This part carries a drone's motor on the end of its arm and houses the speed controller. Datum: the motor's axis where it crosses the arm tube's axis.

- Tube: 25 mm outside, 22 mm inside, ending 42 mm from the datum. A notch 4.3 mm wide and 8.3 mm long is in its top, and a 3.1 mm hole 70 mm from the datum.
- Motor: seat 6 mm above the datum, 66 mm across, four M3 threads on a 32 mm circle, central recess 16 mm. A shaft screw projects 2.2 mm. Eight 10 mm vents lie at 25 mm radius.
- Controller: 52 x 5 mm, on a 71 mm cover fitted from below with three screws at 30.5 mm radius.
- Plugs to pass: 10.2 x 5.2 mm from the tube, 13.3 x 5.2 mm from one side vent.
- Lamp, 6 x 12 x 9 mm, at the outer end.
- Thrust 50 N, torque 1.4 N m. The motor must not turn on the tube.
- Cooling air for controller and motor.
- 300 a year.

Pod, neck and tube sleeve are one PA12 powder print, which needs no tooling for its many openings.

- **Sleeve.** It holds 46 mm of tube. A key in the notch sets the angle, and a screw in a brass insert enters the tube's hole, so the slit clamp only takes up play. At 0.4 N m each M3 clamp screw pulls about 670 N; 9 mm washers keep the nylon at 12 MPa.
- **Deck.** 4.5 mm thick, with 5.1 mm holes for steel sleeves, so that the motor screws clamp metal and not nylon that creeps. A raised ring, 15.7 mm across, centres the motor; its 13 mm bore clears the shaft screw.
- **Air.** Eight 9 mm holes lead from the controller into the motor's vents. One is widened to a 15 x 9 mm slot for the phase plug; the boss of a cover screw closes about a seventh of the one opposite.
- **Pod.** A 2.5 mm wall surrounds the controller, with three screw bosses for the cover. A 13 mm bore passes the power plug, and a window takes the lamp.

The part in CadQuery (millimetres):

```python
"""Motor mount."""

import math
import cadquery as cq

CLEAR = {3: 3.4, 4: 4.5, 5: 5.5}
TAPPING_PILOT = 2.3
LEAD_IN = 0.4
PRINT_PLAY = 0.3
ROOT_FLOOR = 7
ARM_D, ARM_BORE, ARM_L, BOND = 25, 22, 360, 0.1
KEY_W = 4
KEY_L = 8
MOTOR_REACH = 409
POD_D, POD_WALL, POD_LOW, POD_TOP, POD_DECK = 71, 2.5, -13, 6, 4.5
POD_SCREW_R, POD_BOSS_D = 30.5, 6.6
SLEEVE_D, SLEEVE_END = 32, -88
SLEEVE_FLOOR = ROOT_FLOOR + ARM_L - MOTOR_REACH
CLAMP_XS = (-81, -59)
CLAMP_Z = -19.5
CLAMP_W = 13
SLIT = 1.5
MOUNT_PIN_X, MOUNT_PIN_L, MOUNT_PIN_BOSS, INSERT = -70, 6, 9, (4, 4)  # a screw in a brass insert pins the mount to its tube
MOUNT_PIN_Z = ARM_BORE / 2 + MOUNT_PIN_L
LAMP = (6, 12, 9)
POD_WAY, POD_WAY_Z, PHASE_WAY = 13, -4.5, (15, 9)  # the power plug passes from the tube, the phase plug through the deck
DECK_VENT_D = 9
LIMITER, MOTOR_PILOT = (3.4, 5, 8), (13, 0.8)  # steel sleeves under the motor screws: bore, outside, flange; the pilot's bore and height
BEARING_D = 16
BASE_SCREW_R = 16
BASE_VENT_R = 25


def slab(xs, ys, zs):
    size = [abs(b - a) for a, b in (xs, ys, zs)]
    middle = tuple(sum(span) / 2 for span in (xs, ys, zs))
    return cq.Workplane("XY").box(*size).translate(middle)


def window(size, middle=0):
    """The span of a printed opening that takes this size."""
    return (middle - (size + PRINT_PLAY) / 2, middle + (size + PRINT_PLAY) / 2)


def polar(r, angle, x=0, y=0):
    return (x + r * math.cos(math.radians(angle)), y + r * math.sin(math.radians(angle)))


def ring_of(r, count, first=0):
    return [polar(r, first + 360 * k / count) for k in range(count)]


POD_SCREWS = ring_of(POD_SCREW_R, 3, 90)
BASE_SCREWS, BASE_VENTS = ring_of(BASE_SCREW_R, 4, 45), ring_of(BASE_VENT_R, 8)
LAMP_AT = (POD_D / 2 + 1 - LAMP[0] / 2, 0, POD_LOW + 2)
PHASE_VENT = BASE_VENTS[6]

sleeve_end = cq.Workplane("YZ", origin=(SLEEVE_END, 0, 0))
sleeve_floor = cq.Workplane("YZ", origin=(SLEEVE_FLOOR, 0, 0))
pod_low = cq.Workplane("XY", origin=(0, 0, POD_LOW))
pod_top = cq.Workplane("XY", origin=(0, 0, POD_TOP))

# sleeve, and the neck that joins it to the pod
mount = sleeve_end.circle(SLEEVE_D / 2).extrude(SLEEVE_FLOOR - SLEEVE_END).faces("<X").edges().chamfer(1)
neck = (
    sleeve_floor.circle(SLEEVE_D / 2)
    .workplane(offset=-26 - SLEEVE_FLOOR)
    .center(0, (POD_LOW + POD_TOP) / 2)
    .ellipse(20, (POD_TOP - POD_LOW) / 2 - 0.5)
    .loft(combine=False)
)
mount = mount.union(neck)

# pod
mount = (
    mount.union(pod_low.circle(POD_D / 2).extrude(POD_TOP - POD_LOW))
    .cut(pod_top.circle((POD_D + 0.6) / 2).extrude(SLEEVE_D))
    .cut(pod_low.circle((POD_D + 0.6) / 2).extrude(-SLEEVE_D))
    .cut(pod_low.circle(POD_D / 2 - POD_WALL).extrude(POD_TOP - POD_DECK - POD_LOW))
)

# deck vents and the way for the phase plug
round_vents = [vent for vent in BASE_VENTS if vent != PHASE_VENT]
phase_way = pod_top.center(*PHASE_VENT).rect(*PHASE_WAY).extrude(-POD_DECK).edges("|Z").fillet(1)
mount = mount.cut(pod_top.pushPoints(round_vents).circle(DECK_VENT_D / 2).extrude(-POD_DECK)).cut(phase_way)

# pod screws
mount = mount.union(pod_low.pushPoints(POD_SCREWS).circle(POD_BOSS_D / 2).extrude(POD_TOP - POD_LOW)).cut(
    pod_low.pushPoints(POD_SCREWS).circle(TAPPING_PILOT / 2).extrude(10)
)

# clamp ears
for x in CLAMP_XS:
    clamp = cq.Workplane("XZ", origin=(x, 0, CLAMP_Z))
    mount = (
        mount.union(clamp.circle(4.5).extrude(CLAMP_W / 2, both=True))
        .union(slab((x - 4.5, x + 4.5), (-CLAMP_W / 2, CLAMP_W / 2), (CLAMP_Z, -ARM_D / 2)))
        .cut(clamp.circle(CLEAR[3] / 2).extrude(CLAMP_W / 2, both=True))
    )

# mount pin
pin = cq.Workplane("XY", origin=(MOUNT_PIN_X, 0, 0))
mount = mount.union(pin.circle(MOUNT_PIN_BOSS / 2).extrude(MOUNT_PIN_Z)).cut(
    pin.circle(INSERT[0] / 2).extrude(MOUNT_PIN_Z)
)

# socket for the arm, with its key and slit
socket_r = (ARM_D + BOND) / 2
lead_in = cq.Solid.makeCone(
    socket_r + LEAD_IN, socket_r, LEAD_IN, cq.Vector(SLEEVE_END, 0, 0), cq.Vector(1, 0, 0)
)
mount = (
    mount.cut(sleeve_end.circle(socket_r).extrude(SLEEVE_FLOOR - SLEEVE_END))
    .cut(cq.Workplane(obj=lead_in))
    .union(slab((SLEEVE_FLOOR - KEY_L, SLEEVE_FLOOR), (-KEY_W / 2, KEY_W / 2), (ARM_BORE / 2 - 1, ARM_D / 2 + 1)))
    .cut(slab((SLEEVE_END, SLEEVE_FLOOR - 6), (-SLIT / 2, SLIT / 2), (-SLEEVE_D, 0)))
    .cut(sleeve_floor.center(0, POD_WAY_Z).circle(POD_WAY / 2).extrude(12))
)

# motor seat
mount = (
    mount.cut(pod_top.pushPoints(BASE_SCREWS).circle((LIMITER[1] + 0.1) / 2).extrude(-POD_DECK))
    .union(pod_top.circle((BEARING_D - PRINT_PLAY) / 2).extrude(MOTOR_PILOT[1]))
    .cut(
        cq.Workplane("XY", origin=(0, 0, POD_TOP - POD_DECK)).circle(MOTOR_PILOT[0] / 2).extrude(2 * POD_DECK)
    )  # room for the shaft's end screw
)

# lamp window
mount = mount.cut(
    slab((LAMP_AT[0] - LAMP[0] / 2, POD_D), window(LAMP[1]), (LAMP_AT[2], LAMP_AT[2] + LAMP[2] + PRINT_PLAY))
)

result = mount
```
